- Closes an unused air port of a pneumatic cylinder. The user may move it to another port, so it comes out and goes back with a hand tool.
- Datum: the surface round the port. Nothing may stand above it.
- Port: G1/8 thread to 7.5 mm deep, then an 8.8 mm hole to a flat floor at 9 ±0.2 mm.
- The floor has an air hole: 2.7 mm and central in some ports, 2.8 mm and 1.5 mm off centre in others. Either must be sealed.
- Seal available: nitrile O-ring, 6 mm bore, 1 mm cord.
- Pressure: 10 bar, about 60 N on the full hole.
- Indoors, -5 to 60 °C.
- Two per cylinder, 8,000 a year.

With no room for a head, the plug seals at the bottom of the port. A plug 9 mm long would be flush over a floor at exactly 9 mm, but in the shallowest port, 8.8 mm deep, it would stand 0.2 mm above the surface, which the brief forbids. So the plug is 8.7 ±0.1 mm long: at 8.8 mm at most, it stays below or level in every port. In the deepest port, its top lies at most 0.6 mm down, still within easy reach of the key.

The plug's lower end is a spigot, 6.2 mm in diameter and 0.78 mm high. It carries the O-ring during fitting and limits the squeeze of the 1 mm cord to 22%, however hard the plug is tightened. The off-centre air hole reaches 1.5 + 1.4 = 2.9 mm from the axis, just inside the O-ring's 3 mm inner radius, so one plug fits every port.

Free-cutting steel suits a small threaded part turned from bar, and zinc plating protects it. The thread is 6 mm long, ample for 60 N. A 5 mm hexagon socket, 4 mm deep, takes the key. Its pilot hole stops 2.95 mm above the end, so the plug stays closed.

The part in FreeCAD (millimetres):

```python
"""Port plug. Flush G1/8 plug for a top or a side port. Its spigot bottoms in the port and carries the O-ring. The top lies at z = 0."""

import math

import FreeCAD as App
import Part
from FreeCAD import Vector

DRILL_POINT = 140
PORT_THREAD = 9.73
PLUG_L = 8.7  # ±0.1, so that it never stands out of a port, which is 8.8 deep at least
PLUG_FACE_D, PLUG_SOCKET, PLUG_SOCKET_MOUTH = 8.5, 5.05, 6  # for a 5 mm key
PLUG_THREAD_L, PLUG_SOCKET_DEPTH, PLUG_PILOT_D, PLUG_PILOT_DEPTH = 6, 4, 5.2, 4.8
PLUG_SPIGOT_D, PLUG_SPIGOT_L = 6.2, 0.78  # keeps the O-ring on, and limits its squeeze to 22%


def point_length(d):
    """Length of a drill's point."""
    return d / 2 / math.tan(math.radians(DRILL_POINT / 2))


def half_section(points):
    """A face through (diameter, z) points, to be revolved about Z."""
    corners = [Vector(d / 2, 0, z) for d, z in points]
    return Part.Face(Part.makePolygon(corners + corners[:1]))


def pilot_section(d, depth, mouth, top):
    """The drilled pilot hole of a hexagon socket. It runs down from z = top."""
    return half_section([(0, top), (mouth, top), (d, top - (mouth - d) / 2), (d, top - depth), (0, top - depth - point_length(d))])


def hexagon(across_flats, z):
    radius = across_flats / 2 / math.cos(math.radians(30))
    corners = [
        Vector(radius * math.cos(math.radians(a)), radius * math.sin(math.radians(a)), z)
        for a in range(0, 360, 60)
    ]
    return Part.Face(Part.makePolygon(corners + corners[:1]))


edge = (PORT_THREAD - PLUG_FACE_D) / 2
shoulder = PLUG_SPIGOT_L - PLUG_L
plug = half_section([
    (0, 0), (PLUG_FACE_D, 0), (PORT_THREAD, -edge), (PORT_THREAD, edge - PLUG_THREAD_L), (PLUG_FACE_D, -PLUG_THREAD_L),
    (PLUG_FACE_D, shoulder), (PLUG_SPIGOT_D, shoulder), (PLUG_SPIGOT_D, -PLUG_L), (0, -PLUG_L),
]).revolve(Vector(0, 0, 0), Vector(0, 0, 1), 360)

# Hexagon socket in its pilot hole
pilot = pilot_section(PLUG_PILOT_D, PLUG_PILOT_DEPTH, PLUG_SOCKET_MOUTH, 0)
plug = plug.cut(pilot.revolve(Vector(0, 0, 0), Vector(0, 0, 1), 360))
plug = plug.cut(hexagon(PLUG_SOCKET, 0).extrude(Vector(0, 0, -PLUG_SOCKET_DEPTH)))

result = plug.removeSplitter()
Part.show(result)
```
